An omni wheel needs free-turning rollers round its rim, so that it drives one way and slides the other. There are six to a wheel and three wheels to a robot: 900,000 a year.

The wheel must roll as a circle of 35 mm radius. Each roller turns on a fixed steel pin, 2 mm across, whose axis is a tangent 23.8 mm from the wheel's centre. The frame leaves 35.4 mm between the faces at the roller's ends. Rollers sit in two rows 23 mm apart, three to a row, with the rows turned 60 degrees to each other, so contact passes from row to row. A roller may not reach past the plane midway between the rows.

One roller at times carries the whole wheel load, 4.4 N. It runs on indoor floors and tables, dry, and has to grip them without marking.

Grip on smooth floors calls for a soft, tough material, and the number calls for moulding, so the roller is TPU.

Its outline is the wheel's own circle seen from the pin: 11.2 mm radius in the middle, about 7 mm at the end discs. That stays inside the 11.5 mm to the mid-plane. A solid barrel would be a thick lump that cools slowly and sinks. I make it twelve discs at 3 mm pitch on a 7.2 mm core. The discs taper from 1.7 mm at the core to 1.1 mm at a rounded edge, so they draw from a mould parted along the axis.

Between two discs the wheel drops only 1.5²/(2 x 35) = 0.03 mm, and the handover between rows is no wider than that pitch.

The bore is 2.3 mm for free running. At 34.8 mm long the roller has 0.6 mm of end play, and a 5.6 mm boss at each end touches the frame in place of the last disc.

CAD program (CadQuery, mm):

```python
"""Omni roller. Discs with round edges on a slim core; a small boss at each end runs against the frame."""

from math import sqrt
import cadquery as cq

WHEEL_R = 35
ROLLER_AT, DISCS, DISC_PITCH, DISC_ROOT, DISC_TIP, ROLLER_CORE = 23.8, 12, 3, 1.7, 1.1, 7.2
ROLLER_L, ROLLER_BOSS = 34.8, 5.6
ROLLER_BORE = 2.3


def barrel(along):
    """A roller's radius at that distance from its middle: it lies on the wheel's circle."""
    return sqrt(WHEEL_R ** 2 - along ** 2) - ROLLER_AT


r, core = DISC_TIP / 2, ROLLER_CORE / 2
shoulder = (DISCS - 1) / 2 * DISC_PITCH + r

profile = (
    cq.Workplane("XZ")
    .moveTo(ROLLER_BORE / 2, -ROLLER_L / 2)
    .lineTo(ROLLER_BOSS / 2, -ROLLER_L / 2)
    .lineTo(ROLLER_BOSS / 2, -shoulder)
)
for k in range(DISCS):
    z = (k - (DISCS - 1) / 2) * DISC_PITCH
    # the outer sides of the two end discs are flat, down to the boss
    if k > 0:
        profile = profile.lineTo(core, z - DISC_ROOT / 2)
    profile = profile.lineTo(barrel(z) - r, z - r).threePointArc((barrel(z), z), (barrel(z) - r, z + r))
    if k < DISCS - 1:
        profile = profile.lineTo(core, z + DISC_ROOT / 2)

result = (
    profile
    .lineTo(ROLLER_BOSS / 2, shoulder)
    .lineTo(ROLLER_BOSS / 2, ROLLER_L / 2)
    .lineTo(ROLLER_BORE / 2, ROLLER_L / 2)
    .close()
    .revolve(360, (0, 0, 0), (0, 1, 0))
)
```
